Design the plate that holds the idler of a toothed-belt drive and sets the belt's tension; one goes into each of 40 machines a year. From the idler's axis, the beam's flat underside lies 13 to 29 mm to the rear and runs from 34 mm inboard to 17 mm outboard, where another block begins; M4 threads point down at 22 and 3 mm inboard, 21 mm to the rear. The idler turns on a pin with an 8 mm foot that is pressed in square to the beam's underside, and the belt runs 7.5 mm above that plane. Belt pull on the axis is up to about 80 N, towards the inboard side. The axis must be able to move 3 mm outboard for tensioning and 1 mm inboard for fitting the belt.

The axis lies in front of the beam, so the plate is an L: a foot along the beam for the two screws and a short tongue forward to the pin. I mill it from 5 mm 6061. The pin's bore runs through the full thickness and is cut square to the seating face, because a leaning idler would walk the belt against its flange.

Both screw holes are slots with 6 mm between their end centres, so the plate slides along the belt and is then clamped. Outboard it has 3 mm and just reaches the beam's end. Inboard I count on 1 mm, as the beam's flat ends there.

The pull acts 21 mm from the screws and tries to turn the plate: 80 x 21 = 1.7 N m. Over screws 19 mm apart, and with the pull itself, that makes about 100 N each, which the friction under a tight M4 holds. The tongue leaves 5 mm of metal in front of the pin.

The model, in CadQuery:

```python
"""Idler plate."""

import cadquery as cq

REAR = 218
WEB_Y = 202
BEAM_Y = (WEB_Y + REAR) / 2
RAIL_Y = 189
IDLER_PLATE_T = 5
IDLER_FOOT_D = 8
CLEARANCE = {3: 3.4, 4: 4.5, 5: 5.5, 8: 9}
IDLER_SCREWS = [(x, BEAM_Y - RAIL_Y) for x in (-22, -3)]

web, rear = WEB_Y + 1 - RAIL_Y, REAR - 1 - RAIL_Y

plate = (
    cq.Workplane("XY")
    .polyline([(-10, -9), (14, -9), (14, rear), (-33, rear), (-33, web), (-10, web)])
    .close()
    .extrude(-IDLER_PLATE_T)
)
plate = plate.edges("|Z").edges(cq.NearestToPointSelector((-10, web, -IDLER_PLATE_T / 2))).fillet(6)
plate = plate.edges("|Z and <Y").fillet(4)
plate = plate.edges("|Z and (>Y or <X)").fillet(2)

slots = (
    cq.Workplane("XY")
    .pushPoints(IDLER_SCREWS)
    .slot2D(6 + CLEARANCE[4], CLEARANCE[4])  # to tension the belt
    .extrude(-IDLER_PLATE_T)
)
plate = plate.cut(slots)

# A bore for a fit below z = 0, with its lead-in.
seat = cq.Workplane("XY").circle(IDLER_FOOT_D / 2).extrude(-IDLER_PLATE_T)
plate = plate.cut(seat).edges(cq.NearestToPointSelector((0, 0, 0))).chamfer(0.3)

result = plate
```
